Under the rear deck of a small electric vehicle, a stay on each side braces the tail post against the battery bay's post and carries the two cross bars on which the electronics box rests. Lengths count forward from the tail post's rear face and heights from the top of the rear cross tube: the posts fill 0 to 30 and 470 to 500 mm, the cross bars touch the stay from below at height 0, at 59 and 440 mm, and brake-hose clips with 4.2 mm tapping screws sit on the outer side at 278 and 348 mm. There is 22 mm between the posts' inner faces and the box, and 36 mm up to its connectors; a rear knock presses each stay with 4.5 kN, the box weighs about 8 kg, and 100 stays are made yearly.

With 22 mm beside the box, a 20 × 20 × 2 mm tube in S235 fits and leaves 2 mm clear. It laps the inner face of each post instead of butting between them, so its length need not be exact: 490 mm, ending 5 mm short of each post's far face, with 25 mm of overlap to weld.

At the clips' holes the knock gives 4500 N / 130 mm² = 35 MPa. Because the weld lies 10 mm off the tube's axis, bending adds 45 N·m on 0.64 cm³, or 70 MPa. Together that is 105 MPa, and S235 begins to yield at about 9 kN, twice the knock, rather than at 10 kN, because by then the tube has bowed and the 10 mm have grown to 11.6 mm. Yielding comes long before elastic buckling, for which Euler's formula gives more than 70 kN over the 440 mm between the posts. Two 3.4 mm pilot holes in the outer wall only, 273 and 343 mm from the rear end, take the clips' screws.

CAD program (CadQuery, mm):

```python
"""Side stay, along z from its rear end, with x toward its outer side.

The origin lies on the tube's axis, 5 mm ahead of the tail post's rear face and 10 mm above the rear cross tube.
TAIL_Y, BAY_REAR and HOSE_CLIP_YS count forward from the vehicle's rear axle, 268 mm ahead of that face.
"""

import cadquery as cq

STAY = 20
TUBE_WALL = 2
TUBE_R = 3
TAIL_Y = -268
BAY_REAR = 232
STAY_REAR = TAIL_Y + 5
STAY_FRONT = BAY_REAR - 5
CLIP_PILOT = 3.4
HOSE_CLIP_YS = (10, 80)


def box_tube(w, h, length, wall=TUBE_WALL):
    radius = max(TUBE_R, wall + 1)
    bore = (
        cq.Workplane("XY")
        .rect(w - 2 * wall, h - 2 * wall)
        .extrude(length)
        .edges("|Z")
        .fillet(radius - wall)
    )
    return cq.Workplane("XY").rect(w, h).extrude(length).edges("|Z").fillet(radius).cut(bore)


clip_holes = (
    cq.Workplane("YZ")
    .pushPoints([(0, y - STAY_REAR) for y in HOSE_CLIP_YS])
    .circle(CLIP_PILOT / 2)
    .extrude(STAY)
)

stay = box_tube(STAY, STAY, STAY_FRONT - STAY_REAR).cut(clip_holes)

result = stay
```
